- Carries the electronics in the nose of a robot, about 3 kg: two motor drives, two converters, computer, radio, two controllers, lamps and a stop button. Most fix with M4.
- Also holds a drip shield on four M4 posts at ±162, 305 and 355, and clips for the leads of two moving motors on four M4 posts near ±146, 279 and ±163, 276; 0.3 kg in all.
- Datum: robot's centre; distances ahead of the wheel axle.
- Rests on two steel plates, from ±179 to ±332 and 240 to 405 ahead, with M6 threads at ±320, 253 and ±196, 350, and M8 at ±196, 322 for a cover support.
- Castor screws stand 3 mm out of these plates, on 88 × 62 patterns about ±258, 325.
- A gearbox 80 mm square, reaching 280 ahead, moves up and down through the deck's level.
- The fascia's inner face is 463 ahead and may be pushed in.
- Someone may strike the stop button, 53 above the deck, with 500 N.
- Cables pass to a scanner below.
- 400 a year.

One plate joins the two supports and takes every unit, so the nose can be wired on the bench and lowered in whole. It is 6 mm 6061-T6, laser-cut and then tapped in a jig. Six millimetres hold eight turns of an M4 thread, so no nuts are needed underneath, and the aluminium spreads the drives' heat.

A blow on the stop button bends the deck with 500 × 53 = 26.5 N·m. A strip 200 mm wide sees 22 MPa.

The rear edge has a notch 92 mm wide that reaches 286 ahead, which leaves 6 mm round the moving gearbox. Eight 10 mm holes clear the castor screws, so the deck lies flat. In front, a nose 190 mm wide ends 461.5 ahead, just behind the fascia, and backs it when somebody pushes. A 24 mm hole in the middle takes the scanner's cables through a grommet.

The model, in CadQuery:

```python
"""Front deck. The origin is the robot's centre in the plan, at the height of the deck's underside; ahead is -y."""

import math
import cadquery as cq

BEARER_POST = (196, 322)
LAMP_TURN, LAMP_DEPTH = 25, 460  # the lamps face so far outward; their plane lies so far from the centre
FRONT_BUTTON_Y = -443
PLATE_T = 8
BULKHEAD_Y = 235
CASTOR_X = 258
CASTOR_Y = 325
CASTOR_H = 100
CASTOR_HOLES = (88, 62)
SHELF_Z, REAR_SHELF_Z = CASTOR_H + PLATE_T, 138  # the rear castors rise and fall under their shelves
DECK_T, DECK_SCREWS = 6, [(320, 253), (196, 350)]
DECK_Z, REAR_DECK_Z = SHELF_Z + DECK_T, REAR_SHELF_Z + DECK_T
DRIVE_HOLES = [(56, 13), (-56, -13)]
CONVERTER_SCREWS = 112
FRONT_UNIT_X = 230
FRONT_DRIVE_Y = -265
CONVERTER_X = 266
CONVERTER_Y = -305
REAR_DRIVE_X = (-226, -264)
COMPUTER_AT = (88, -335)
COMPUTER_SCREWS = (116, 60)
SAFETY_AT = (75, -418)
RADIO_AT = (-75, -412)
SMALL_SCREWS = 68
DECK_HOLE = (0, -325, 24)
SHIELD_POSTS = [(x, y) for x in (-162, 162) for y in (-305, -355)]
STANDOFF_H = 10
CONTROLLER_AT = (-92, -338)
CONTROLLER_HOLES = (114, 78)
LAMP_BOARD_U = 20
LAMP_BOARD_BACK = 7
BRACKET_SCREW = 19
DECK_NOSE = (95, 461.5)
DECK_NOTCH = (46, 286)
CASTOR_RELIEF = 10
WHEEL_LEAD = 12
SERVO_LEAD = 10
ENCODER_LEAD = 5
CLIP_REACH = 8
FRONT_CLIP_X, REAR_CLIP_Y = (146, 163), (212, 246)  # where the flexing leads are gripped: motor, encoder
CLEAR = {3: 3.4, 4: 4.5, 5: 5.5, 6: 6.6, 8: 9, 10: 11}  # clearance holes
QUARTERS, LEFT_AND_RIGHT = [(1, 1), (-1, 1), (-1, -1), (1, -1)], (1, -1)


def polar(radius, angle, about=(0, 0)):
    return about[0] + radius * math.cos(math.radians(angle)), about[1] + radius * math.sin(math.radians(angle))


def circle_of(d, count, start=0, about=(0, 0)):
    return [polar(d / 2, start + 360 * k / count, about) for k in range(count)]


def grid_of(w, h, about=(0, 0)):
    return [(about[0] + a * w / 2, about[1] + b * h / 2) for a, b in QUARTERS]


def pair_of(pitch, angle=0, about=(0, 0)):
    return circle_of(pitch, 2, angle, about)


def placed(x, y, z, turn=0):
    return cq.Location((x, y, z), (0, 0, 1), turn)


def spots(place, points):
    """Where these points of a placed piece lie in the plan."""
    return [tuple(round(v, 3) for v in (place * placed(x, y, 0)).toTuple()[0][:2]) for x, y in points]


def mirrored(half):
    """A whole outline from its +x half, given from the bottom up."""
    return half + [(-p[0], *p[1:]) for p in reversed(half)]


def plate(points, thickness):
    """A plate whose outline runs through (x, y, corner radius)."""
    body = cq.Workplane("XY").polyline([p[:2] for p in points]).close().extrude(thickness)
    for x, y, radius in points:
        body = body.edges(cq.selectors.NearestToPointSelector((x, y, thickness / 2))).fillet(radius)
    return body


def holes(body, points, d):
    return body.pushPoints(points).circle(d / 2).cutThruAll()


def seen_from_below(points):
    return [(x, -y) for x, y in points]


BEARER_HOLES = [(s * BEARER_POST[0], BEARER_POST[1]) for s in LEFT_AND_RIGHT]
BRACKET_HOLES = pair_of(24, 90, (-BRACKET_SCREW + 2, 0))


def lamp_bracket_place(side):
    out = LAMP_DEPTH - LAMP_BOARD_BACK - STANDOFF_H
    return placed(0, 0, 0, side * LAMP_TURN - 90) * placed(out, side * LAMP_BOARD_U, DECK_Z)


LAMP_FOOT_HOLES = pair_of(80, 90, (-BRACKET_SCREW + 2, 0))
FRONT_BUTTON = placed(0, FRONT_BUTTON_Y, DECK_Z, -90)
FRONT_DRIVES = [placed(FRONT_UNIT_X, FRONT_DRIVE_Y, DECK_Z, 180), placed(-FRONT_UNIT_X, FRONT_DRIVE_Y, DECK_Z)]  # left wheel, turntable
CONVERTERS = [placed(-CONVERTER_X, CONVERTER_Y, DECK_Z), placed(CONVERTER_X, CONVERTER_Y, DECK_Z, 180)]  # 24 V, 12 V
COMPUTER, SAFETY, RADIO = [placed(*at, DECK_Z) for at in (COMPUTER_AT, SAFETY_AT, RADIO_AT)]
FRONT_SCREWS = [*[(p, DRIVE_HOLES) for p in FRONT_DRIVES], *[(p, pair_of(CONVERTER_SCREWS)) for p in CONVERTERS], (COMPUTER, grid_of(*COMPUTER_SCREWS)), (SAFETY, pair_of(SMALL_SCREWS)), (RADIO, pair_of(SMALL_SCREWS)),
                (FRONT_BUTTON, BRACKET_HOLES), (lamp_bracket_place(1), LAMP_FOOT_HOLES), (lamp_bracket_place(-1), LAMP_FOOT_HOLES)]
DECK_FROM = BULKHEAD_Y + 8
DECK_EDGE = [(333, DECK_FROM, 5), (333, 305, 40), (316, 374, 30)]


def clip_places(k, leads):
    """The feet of the motor (0) or encoder (1) clips of left wheel, right wheel and turntable, for leads of these diameters."""
    under_leads = [placed(FRONT_CLIP_X[k], FRONT_DRIVE_Y, DECK_Z), placed(REAR_DRIVE_X[1], REAR_CLIP_Y[k], REAR_DECK_Z, 90), placed(-FRONT_CLIP_X[k], FRONT_DRIVE_Y, DECK_Z)]
    return [place * placed(0, -CLIP_REACH - d / 2, 0) for place, d in zip(under_leads, leads)]


MOTOR_CLIPS, ENCODER_CLIPS = clip_places(0, (WHEEL_LEAD, WHEEL_LEAD, SERVO_LEAD)), clip_places(1, [ENCODER_LEAD] * 3)

notch = [(DECK_NOTCH[0], -DECK_FROM, 5), (DECK_NOTCH[0], -DECK_NOTCH[1], 5)]
part = plate(mirrored([(DECK_NOSE[0], -DECK_NOSE[1], 10), (DECK_NOSE[0] + 15, -452, 10), (160, -452, 60)] + [(x, -y, r) for x, y, r in reversed(DECK_EDGE)] + notch), DECK_T)
part = holes(part, [p for s in (1, -1) for p in grid_of(*CASTOR_HOLES, (s * CASTOR_X, -CASTOR_Y))], CASTOR_RELIEF)
part = holes(part, [p for place in MOTOR_CLIPS[::2] + ENCODER_CLIPS[::2] for p in spots(place, [(0, 0)])] + SHIELD_POSTS, 4)
part = holes(part, [(s * x, -y) for x, y in DECK_SCREWS for s in (1, -1)], CLEAR[6])
part = holes(part, seen_from_below(BEARER_HOLES), CLEAR[8])
part = holes(part, [p for place, points in FRONT_SCREWS for p in spots(place, points)], 4)
part = holes(part, grid_of(*CONTROLLER_HOLES, CONTROLLER_AT), 3)
part = holes(part, [DECK_HOLE[:2]], DECK_HOLE[2])

result = part
```
